When a shelf is lifted off its slides, the balls that carried its rails must stay behind in the remaining member. That member has a flat web and two facing grooves for 4 mm balls, centred 3.4 mm from the web's face and 14.7 mm above and below mid-height; the shelf's rail, when in, fills the space within 13.3 mm of mid-height and starts 0.95 mm from the web. The part rolls along with its balls for 114.5 mm between stops at 12.5 and 345 mm from the member's front end, a light leaf spring rubs on the side that faces the shelf, and 40,000 are needed a year.

Only 0.95 mm separates the web from the shelf's rail, so the part is a thin bridge: galvanised steel, 0.4 mm thick, stamped and folded into a channel. Its back runs in that gap with about 0.25 mm free on either side, and gives the leaf spring a smooth track.

The stops are 332.5 mm apart and the travel is 114.5, which leaves 218 mm of length. Each flange has 13 pockets at 17 mm pitch.

The flanges lie 0.9 mm nearer to mid-height than the balls' centres, and the pockets are 3.8 mm wide. A 4 mm ball therefore reaches through far enough to carry the rail, but cannot fall through when the rail is gone. One bridge holds both rows, so each flange is kept in place by the other.

CAD program (FreeCAD, mm):

```python
"""Inner retainer. x runs toward the shelf from 5.1 mm behind the web's face; y and z start at the retainer's middle."""

from math import cos, radians, tan

import FreeCAD as App
import Part
from FreeCAD import Vector

SLIDE_H = 45
MEMBER_T = 1.2
RACE_R = 2.02
FLANK = 25
OUTER_BALL_X, INNER_BALL_X = 6, 8.5
BALLS, BALL_PITCH = 13, 17
CAGE_L, CAGE_T, CAGE_R, CAGE_POCKET = 218, 0.4, 0.35, 3.8
CAGE_BACK_X, CAGE_EDGE_X = 5.35, 11.5
CAGE_INSET = 0.9  # its flanges lie inside the balls' centres, and keep them in their raceways while the shelf is off
SLOPE = tan(radians(FLANK))
APEX = (RACE_R + MEMBER_T / 2) / cos(radians(FLANK))
OUTER_BALL_Z = SLIDE_H / 2 - MEMBER_T - RACE_R
INNER_BALL_Z = OUTER_BALL_Z - 2 * APEX + (INNER_BALL_X - OUTER_BALL_X) * SLOPE
BALL_ROW = [(i - (BALLS - 1) / 2) * BALL_PITCH for i in range(BALLS)]

CAGE_H = 2 * (INNER_BALL_Z - CAGE_INSET) + CAGE_T  # over the flanges
CAGE_W = CAGE_EDGE_X - CAGE_BACK_X


def bent_block(x, width, height, radius):
    block = Part.makeBox(width, CAGE_L, height, Vector(x, -CAGE_L / 2, -height / 2))
    bends = [
        e for e in block.Edges
        if abs(e.CenterOfMass.x - x) < 1e-6 and abs(e.CenterOfMass.y) < 1e-6
    ]
    return block.makeFillet(radius, bends)


channel = bent_block(CAGE_BACK_X, CAGE_W, CAGE_H, CAGE_R + CAGE_T).cut(
    bent_block(CAGE_BACK_X + CAGE_T, CAGE_W - CAGE_T, CAGE_H - 2 * CAGE_T, CAGE_R)
)

pockets = [
    Part.makeCylinder(CAGE_POCKET / 2, 2 * CAGE_H, Vector(INNER_BALL_X, y, -CAGE_H))
    for y in BALL_ROW
]

result = channel.cut(pockets)
Part.show(result)
```
